A robot's cast base, with frame and gearbox already on it, about 0.8 t, is lowered by crane onto a steel pedestal and bolted down. Something must bring the two into line at two of the bolts and keep them there while the bolts go in.

- Datum: the joint face. Both parts have a 35 mm bored hole, 10 mm deep, on the bolt's axis, with a 0.8 mm lead-in.
- An M24 bolt passes through the middle into the pedestal's thread.
- The two places lie 845 mm apart, diagonally.
- The joint must close fully. Once tightened, the bolts carry the working loads.
- 600 a year.

The bolt already occupies the axis, so the locator has to be a ring round it. I turn it from C45 tube, which leaves little to bore, and oil it against rust.

The outside is 34.8 mm, which leaves 0.2 mm of play in the 35 mm holes. For one sleeve a slip fit of 34.97 mm would be right, but for two that stand 845 mm apart it is too close: the base jams if its holes' distance differs from the pedestal's by more than 0.06 mm, and a base 7 °C warmer than the pedestal is already past that. 34.8 mm allows a difference of 0.4 mm and still holds each pair of holes in line within 0.2 mm, where the bolt has 1 mm all round. The 26 mm bore clears the M24 bolt and leaves a wall of 4.4 mm.

It is 19 mm long for 20 mm of hole. It stands on the bottom of the pedestal's hole and reaches 9 mm into the base. The missing millimetre makes sure that the joint closes on its faces and not on the sleeve.

All edges have 1 mm chamfers. The upper outer one leads the base on, and the inner one leads the bolt in.

CAD program (CadQuery, mm):

```python
"""Guide sleeve."""

import cadquery as cq

CLEARANCE = {3: 3.4, 4: 4.5, 5: 5.5, 6: 6.6, 8: 9, 10: 11, 12: 13.5, 16: 17.5, 20: 22, 24: 26}

SLEEVE_D = 35
SLEEVE_SEAT = 10
EDGE = 1

# The play lets the two parts' hole distances differ by 0.4
result = (
    cq.Workplane("XY", origin=(0, 0, -SLEEVE_SEAT))
    .circle((SLEEVE_D - 0.2) / 2)
    .circle(CLEARANCE[24] / 2)
    .extrude(2 * SLEEVE_SEAT - 1)
    .faces("<Z or >Z")
    .edges()
    .chamfer(EDGE)
)
```
